- Fixed foot of a robot arm: carries the shoulder joint, houses its motor, takes in the cables. Datum: shoulder axis, mounting face z = 0, rear toward +x.
- Machine pad 300 x 260: M12 at x = -80 and 140, 8 mm dowels at x = -60 and 120, all at y = ±95.
- Joint plate: 180 across, seated at z = 142, top at 160. Sixteen M5 from 0° and two 4 mm dowels at 101.25° and 281.25°, on a 166 circle. Its motor, 120 across the flange, enters from below and hangs to z = 23.
- Stop pins at x = 123, y = ±38: 20 mm shank 40 long, M10 tail, and on top a 14 mm head in a 20 mm urethane sleeve, 18 high. In a crash each takes 410 N m at the root of its head, z = 160.5, from a side force of 27 kN at its top or 39 kN at the arm's lower edge, z = 171.
- Cable post at x = 126: M36 x 1.5.
- Two cable clamps under the joint seat: M4 at ±30° on a 170 circle.
- Earth terminal behind the rear plate: M4 at y = -54, z = 28, seated at x = 151.
- Rear plate at x = 158: M4 at y = 0, ±68 and z = 11, 82, 153, except the centre.
- A 1.5 mm plate closes the underside.
- The arm sweeps above z = 164.
- Joint loads: 333 N m turning, 200 N m tilting.
- 400 a year, dry indoors.

The base is a hollow box with a round nose, open at top, bottom and rear. One sand core forms that hollow and comes out through the openings, so I cast it in A356 and machine only the interfaces.

- **Nose:** 100 mm radius, which leaves metal outside the 180 mm seat. Walls are just under 12 mm and the outside has 1° of draft.
- **Joint seat:** a ledge 16 mm thick with a 147 mm bore. The 120 mm motor flange passes through, and the plate keeps a land 16.5 mm wide for its screws.
- **Stop pins:** each stands in a boss 40 mm wide that reaches 52 mm below the pin's mouth and runs out into the side wall, so the crash moment goes into the wall as well as the deck. Struck by the arm's lower edge, 12.5 mm above the mouth, the shank presses on the mouth of its bore with up to 39,000 / (20 x 40) x (1 + 6 x 32.5 / 40) = 286 MPa. A356-T6 yields at about 200 MPa, so a full crash can dent the mouth: check the pin for play before the arm runs again.
- **Post:** the rear deck gives its thread 12.5 mm.
- **Foot:** 17 mm thick. A relief 140 wide and 4.5 deep leaves two runners under the bolts, and room for the bottom plate and its screw heads.

CAD program (CadQuery, mm):

```python
"""Base."""

from math import cos, radians, sin, sqrt, tan
import cadquery as cq

UP = (0, 0, 1)
DOWN = (0, 0, -1)
FORE = (-1, 0, 0)
PITCH = {3: 0.5, 4: 0.7, 5: 0.8, 6: 1, 8: 1.25, 10: 1.5, 32: 1.5, 36: 1.5}
CLEARANCE = {3: 3.4, 4: 4.5, 5: 5.5, 6: 6.6, 8: 9, 12: 13.5}


class Holes:
    """Like holes: their mouths, the way in, the size (of the thread, if tapped), the depth, and a counterbore's diameter and depth."""

    def __init__(self, at, way, d, depth, tapped=False, blind=False, sunk=(0, 0)):
        self.at = at
        self.way = way
        self.d = d
        self.depth = depth
        self.tapped = tapped
        self.blind = blind
        self.sunk = sunk

    @property
    def drill(self):
        return round((self.d - PITCH[self.d]) * 20 + 0.1) / 20 if self.tapped else self.d

    @property
    def drill_depth(self):
        return self.depth + (3 * PITCH[self.d] if self.tapped and self.blind else 0)


def tapped(at, way, m, depth, blind=True, sunk=(0, 0)):
    return Holes(at, way, m, depth, True, blind, sunk)


def dowelled(at, way):
    """Blind reamed holes for half a dowel: H7 where it is pressed in."""
    return Holes(at, way, dowel_d, dowel_l / 2 + 2, blind=True)


def on_circle(d, count, z, first=0):
    return at_angles(d, [first + 360 * k / count for k in range(count)], z)


def at_angles(d, angles, z):
    return [(d / 2 * cos(radians(a)), d / 2 * sin(radians(a)), z) for a in angles]


def both_sides(points):
    return [(x, side * y, z) for x, y, z in points for side in (1, -1)]


def at_height(points, z):
    return [(x, y, z) for x, y, _ in points]


stock = 3  # on the machined faces; the casting comes from the foundry heat treated to T6
lead_in = 0.5
mark_w, mark_depth, mark_land = 3, 1.5, 4  # zero marks
dowel_d = 4
dowel_l = 10
deck_t = 15
rigid_pilot = 3
bumper_spot_d = 21
pin_d = 14
pin_foot_d = 20
pin_seat = 40
pin_thread = 10
pin_thread_l = 11
pin_boss_w = 40
pin_depth = pin_seat + pin_thread_l + 1


def pin_seats(at, depth=pin_depth):
    """The pin's foot stands in an H7 bore, bedded in threadlocker, and is screwed down on its floor."""
    return tapped(at, DOWN, pin_thread, depth, False, (pin_foot_d, pin_seat))


foot_front, base_rear, foot_w, foot_t, foot_corner = -100, 158, 230, 17, 20
relief_w, relief_z = 140, 4.5
base_h, base_r, base_box_w, base_blend, base_draft, base_edge, base_root = 160, 100, 154, 100, 1, 3, 6
base_wall, base_deck_z, ledge_z, base_bore_d = 12, 146, 126, 147
hatch_w, hatch_end, hatch_lap = 100, 136, 11
earth_lug = (134, -42, 33)  # its front, inner side and top
plate_d = 180
plate_circle = 166
plate_z = base_h - deck_t - rigid_pilot
spot_z = base_h - 1.5
post_x = 126
foot_bolts = Holes(both_sides([(-80, 95, foot_t), (140, 95, foot_t)]), DOWN, CLEARANCE[12], foot_t, sunk=(26, 1.5))  # M12 on 220 x 190
foot_dowels = Holes(both_sides([(-60, 95, foot_t), (120, 95, foot_t)]), DOWN, 8, foot_t)  # 8 H7
plate_taps = tapped(on_circle(plate_circle, 16, plate_z), DOWN, 5, 10)
plate_dowels = dowelled(on_circle(plate_circle, 2, plate_z, 90 + 180 / 16), DOWN)
base_spots = Holes(both_sides([(123, 38, base_h)]), DOWN, pin_d, base_h - spot_z, sunk=(bumper_spot_d, base_h - spot_z))  # the arm meets the sleeve at 126 degrees, and the pin at 127.7
base_pin_seats = pin_seats(at_height(base_spots.at, spot_z))
post_tap = tapped([(post_x, 0, base_h)], DOWN, 36, base_h - base_deck_z, False, (42, base_h - spot_z))
ledge_taps = tapped(at_angles(170, (30, -30), plate_z), DOWN, 4, plate_z - ledge_z, False)  # for the cable clamps under the ledge
connector_z = 82
rear_taps = tapped([(base_rear, y, z) for y in (-68, 0, 68) for z in (11, connector_z, 153) if (y, z) != (0, connector_z)], FORE, 4, 10)
earth_tap = tapped([(base_rear, -54, 28)], FORE, 4, 16, sunk=(18, 7))
bottom_taps = tapped(at_angles(base_bore_d + hatch_lap, (70, 130, 230, 290), relief_z) + both_sides([(128, (hatch_w + hatch_lap) / 2, relief_z)]), UP, 4, 7.5)


def disc(d, z0, z1):
    return cq.Workplane("XY", origin=(0, 0, z0)).circle(d / 2).extrude(z1 - z0)


def block(x, y, z):
    return cq.Workplane("XY").box(x[1] - x[0], y[1] - y[0], z[1] - z[0], centered=False).translate((x[0], y[0], z[0]))


def slot(x, y, z, w):
    """A slot along y, between the centres of its ends."""
    return (
        cq.Workplane("XY", origin=(x, sum(y) / 2, z[0]))
        .slot2D(abs(y[1] - y[0]) + w, w, 90)
        .extrude(z[1] - z[0])
    )


def turned(corners):
    """A half section (r, z), turned about the z axis."""
    return cq.Workplane("XZ").polyline(corners).close().revolve(360, (0, 0, 0), (0, 1, 0))


def drill(body, *patterns):
    """Holes with their threads, counterbores and drill points."""
    for h in patterns:
        r, above = h.drill / 2, 2 if h.sunk[1] else 0
        steps = [(0, above), (h.sunk[0] / 2, above), (h.sunk[0] / 2, -h.sunk[1]), (h.d / 2, -h.sunk[1])] if h.sunk[1] else [(0, 0), (h.d / 2, 0)]
        if h.depth > h.sunk[1]:
            steps += [(h.d / 2, -h.depth)]
        if h.tapped and h.blind:
            steps += [(r, -h.depth), (r, -h.drill_depth)]
        steps += [(0, -h.drill_depth - h.blind * r / tan(radians(59)))]
        tool = turned(steps).solids().val()
        out = tuple(-v for v in h.way)
        places = [cq.Location(cq.Plane(origin=p, normal=out)) for p in h.at]
        body = body.cut(cq.Compound.makeCompound([tool.moved(place) for place in places]))
    return body


def walls(outline, levels):
    """A solid through an outline that is set in by so much at each height: (inset, z)."""
    wires = [outline(inset).moved(cq.Location((0, 0, z))) for inset, z in levels]
    return cq.Workplane(obj=cq.Solid.makeLoft(wires, True))


def lean(height, angle=base_draft):
    return abs(height) * tan(radians(angle))


def edges_at(body, z):
    return body.edges().filter(lambda e: all(abs(e.positionAt(t).z - z) < 0.01 for t in (0, 0.3, 0.6, 1)))


def pin_boss(x, y, z, wall_y):
    """Hangs under the deck at a stop pin, and runs out into the side wall."""
    side = 1 if y > 0 else -1
    return slot(x, (y + side, side * wall_y), (z - pin_depth, z), pin_boss_w).faces("<Z").edges().fillet(3)


def base_outline(inset, end):
    """The round nose, blended into the box."""
    side, blend = base_box_w / 2 - inset, base_blend + inset
    centre = cq.Vector(sqrt((base_r + base_blend) ** 2 - (side + blend) ** 2), side + blend, 0)
    a, b = centre.normalized() * (base_r - inset), cq.Vector(centre.x, side, 0)
    middle = centre + ((a + b) * 0.5 - centre).normalized() * blend
    return (
        cq.Workplane("XY")
        .moveTo(end, -side)
        .lineTo(end, side)
        .lineTo(b.x, b.y)
        .threePointArc((middle.x, middle.y), (a.x, a.y))
        .threePointArc((inset - base_r, 0), (a.x, -a.y))
        .threePointArc((middle.x, -middle.y), (b.x, -b.y))
        .close()
        .val()
    )


def foot_outline(inset):
    foot_rear = base_rear + stock + 2
    return (
        cq.Workplane("XY")
        .center((foot_front + foot_rear) / 2, 0)
        .rect(foot_rear - foot_front - 2 * foot_corner, foot_w - 2 * foot_corner)
        .offset2D(foot_corner - inset)
        .val()
    )


def hatch(z0, z1):
    return (
        block((0, hatch_end), (-hatch_w / 2, hatch_w / 2), (z0, z1))
        .edges("|Z").fillet(10)
        .union(disc(base_bore_d, z0, z1))
        .edges("|Z").filter(lambda e: 20 < e.Center().x < base_bore_d / 2 - 0.01)
        .fillet(25)
    )


def base_outside():
    body = block((-2 * base_r, 2 * base_r), (-2 * base_r, 2 * base_r), (-stock, foot_t)).union(
        walls(lambda inset: base_outline(inset, base_rear + 20), [(0.3, foot_t), (0.3 + lean(base_h - foot_t), base_h)])
    )
    body = edges_at(body, foot_t).filter(lambda e: e.Center().x < base_rear and e.Length() < 4 * base_r - 1).fillet(base_root)
    body = edges_at(body, base_h).filter(lambda e: e.Center().x < base_rear).fillet(base_edge)
    return body.intersect(walls(foot_outline, [(-lean(foot_t + stock), -stock), (lean(base_h + 1 - foot_t), base_h + 1)]))


def base_room():
    """The hollow, with its ways out at the top, the bottom and the rear."""
    room = (
        walls(lambda inset: base_outline(inset, base_rear + 25), [(base_wall, foot_t), (base_wall + lean(base_deck_z - foot_t), base_deck_z)])
        .faces("|Z").edges().filter(lambda e: e.Center().x < base_rear)
        .fillet(3)
    )
    ledge_r = plate_d / 2 + 3
    room = room.cut(cq.Workplane(obj=cq.Solid.makeCone(ledge_r, ledge_r + lean(base_h - ledge_z, 5), base_h - ledge_z, cq.Vector(0, 0, ledge_z))))
    room = edges_at(room, ledge_z).filter(lambda e: e.Center().x < 0).fillet(2.5)
    room = room.cut(block((earth_lug[0], base_rear + 30), (-base_r, earth_lug[1]), (0, earth_lug[2])))
    for x, y, z in base_pin_seats.at:
        room = room.cut(pin_boss(x, y, z, base_box_w / 2))

    def at_root(e):
        c = e.Center()
        return (
            abs(c.x - base_spots.at[0][0]) < pin_boss_w / 2 + 1
            and c.z > spot_z - pin_depth - 0.01
            and (c.z > base_deck_z - 0.01 or abs(c.y) > base_box_w / 2 - base_wall - 4)
        )

    room = room.edges().filter(at_root).fillet(2.5)
    return room.union(disc(base_bore_d, ledge_z - 1, base_h)).union(hatch(-25, foot_t + 5))


far = (-2 * base_r, 2 * base_r)
body = (
    base_outside()
    .cut(base_room())
    .cut(block(far, far, (-2 * stock, 0)))
    .cut(block((base_rear, far[1]), far, far))
    .cut(block(far, (-relief_w / 2, relief_w / 2), (0, relief_z)))
    .cut(disc(base_bore_d + 2 * hatch_lap + 1, 0, relief_z))
)

# the plate's bored seat with its lead-in
body = body.cut(turned([(0, plate_z), (plate_d / 2, plate_z), (plate_d / 2, base_h - lead_in), (plate_d / 2 + lead_in, base_h), (0, base_h)]))
body = drill(body, foot_bolts, foot_dowels, plate_taps, plate_dowels, ledge_taps, base_spots, base_pin_seats, post_tap, rear_taps, earth_tap, bottom_taps)

# the zero mark, a notch across the edge
body = body.cut(slot(0, (plate_d / 2 + mark_land, base_r), (base_h - mark_depth, base_h + mark_depth), mark_w))

result = body
```
